We need a cover for the service openings in the deck of a 30 t rail transfer car. One opening lies over the battery, the other over the motor; 24 covers a year.

Take the middle of the opening, level with the deck's underside, as datum. The opening is 640 x 1100 with corners of radius 20, in 25 mm plate. Along both 1100 sides run ledges whose tops lie at datum height, from 260 to 300 mm off the middle. The ledges are tapped M12 at 280 mm off the middle, at 0 and 480 to either side along their length.

Packed castings stand on the cover as on the deck: 30 t over 2 x 1.5 m. Nothing may stand proud. A crane lifts the cover off for service. Indoors, sand and iron dust.

The cover bears on ledges at the deck's underside and must end flush, so its thickness is the deck's 25 mm. The load is 98 kPa. Across the 520 mm between ledges it bends the plate to 0.098 x 520² / 8 / (25² / 6) = 32 MPa, so S355 plate needs no ribs, which would take room from what lies below.

I plasma-cut the outline to 634 x 1094, with corners of radius 17. That leaves a 3 mm gap all round for paint and grit. The screw holes are drilled 13.5 and countersunk to 27 at 90°, so M12 countersunk heads lie flush.

At 136 kg nobody lifts it by hand. Two through holes tapped M16, 400 mm either side of the middle, take lifting eyes. In use they are closed with set screws.

The model, in FreeCAD:

```python
"""Hatch."""

import FreeCAD as App
import Part
from FreeCAD import Vector

DECK_T = 25
HATCH_OPENING, HATCH_GAP, HATCH_SCREW_X, HATCH_SCREW_PITCH, HATCH_EYE_Y = (640, 1100), 3, 280, 480, 400
SIDES = (-1, 1)

HATCH_SCREWS = [(s * HATCH_SCREW_X, k * HATCH_SCREW_PITCH) for s in SIDES for k in (-1, 0, 1)]
HATCH_EYES = [(0, s * HATCH_EYE_Y) for s in SIDES]

width = HATCH_OPENING[0] - 2 * HATCH_GAP
length = HATCH_OPENING[1] - 2 * HATCH_GAP
hatch = Part.makeBox(width, length, DECK_T, Vector(-width / 2, -length / 2, 0))
corners = [e for e in hatch.Edges if abs(e.BoundBox.ZLength - DECK_T) < 0.01]
hatch = hatch.makeFillet(20 - HATCH_GAP, corners)

holes = []
sink_depth = (27 - 13.5) / 2  # 90 degree countersink
for x, y in HATCH_SCREWS:
    holes.append(Part.makeCylinder(13.5 / 2, DECK_T, Vector(x, y, 0)))
    holes.append(Part.makeCone(13.5 / 2, 27 / 2, sink_depth, Vector(x, y, DECK_T - sink_depth)))
for x, y in HATCH_EYES:  # M16 for lifting eyes, plugged in use
    holes.append(Part.makeCylinder(16 / 2, DECK_T, Vector(x, y, 0)))

result = hatch.cut(holes).removeSplitter()
Part.show(result)
```
